- Holds the nut of a ball screw and passes its thrust to a bed below.
- Datum: screw axis, at the plain end of the nut.
- Nut: body 63 mm in diameter and 79 mm long, then a flange 14 mm thick with eight M8 screws on a 78 mm circle, at ±15° and ±45° from the vertical, above and below.
- A 60 mm stop ring meets the plain end of the nut, so nothing may project past it.
- Bed: a milled seat 71 mm below the axis and 116 mm wide, with holes for M12 screws at 14.5 and 64.5 mm, 38 mm each side. A shim, 2 mm nominal, lies on it for setting the height.
- A beam slides past 74 mm above the axis.
- Thrust 12 kN in motion, 25 kN at rest, both ways.
- Dry hall, 30 a year.

At 30 a year a block milled from bright C45 bar needs no tooling, and its bore and flange face can be cut square to each other.

It is 79 mm long, the same as the nut's body, so nothing projects toward the stop ring. Its foot is 69 mm below the axis, which leaves 2 mm for the shim. The top is at 51 mm, 23 mm clear of the beam. At 110 mm wide it fits the seat and leaves 23.5 mm of steel beside the 63 mm bore.

The 25 kN thrust acts 69 mm above the foot and tips the block with 1.7 kN·m, which pulls the far pair of M12 screws with about 13 kN each. With class 8.8 screws at 40 kN each and a coefficient of 0.15, friction would hold about 24 kN; beyond that the block would slip until the screws bear. That would miss the 25 kN at rest by 1 kN, and a block that slips to and fro works its screws loose. So the four M12 screws are of class 10.9, on hardened washers and tightened to 120 N·m: at 53 kN each they hold 32 kN. Their threads go 18 mm deep from below and end well short of the bore. Through a 2.5 mm washer, 18 mm of bed plate and the shim, screws 35 mm long reach 12.5 mm into the block, which is enough in C45.

The eight M8 threads are 16 mm deep. A 1 mm chamfer at the flange end leads the nut in.

The part in CadQuery (millimetres):

```python
"""Nut block. About the screw's axis, which is x."""

import math
import cadquery as cq

SCREW_Z = 251
NUT_D, NUT_BLOCK_L, NUT_BLOCK_W, NUT_BLOCK_TOP, NUT_PLATE_Z, SHIM_T = 63, 79, 110, 51, 180, 2
NUT_FOOT = NUT_PLATE_Z + SHIM_T - SCREW_Z
NUT_FEET = [(NUT_BLOCK_L / 2 + a * 25, b * 38) for a in (1, -1) for b in (1, -1)]
NUT_SCREWS = [(39 * math.cos(math.radians(a)), 39 * math.sin(math.radians(a))) for a in (45, 75, 105, 135, 225, 255, 285, 315)]  # DIN 69051 nut flange

housing = (
    cq.Workplane("XY", origin=(0, 0, NUT_FOOT))
    .box(NUT_BLOCK_L, NUT_BLOCK_W, NUT_BLOCK_TOP - NUT_FOOT, centered=(False, True, False))
    .faces(">X").workplane(origin=(0, 0, 0))
    .hole(NUT_D)
    .faces(">X").edges("%CIRCLE").chamfer(1)
    .faces(">X").workplane(origin=(0, 0, 0))
    .pushPoints(NUT_SCREWS).hole(8, 16)
    .faces("<Z").workplane(origin=(0, 0, 0))
    .pushPoints(NUT_FEET).hole(12, 18)  # M12 screws of class 10.9 on hardened washers, at 120 N m
)

result = housing
```
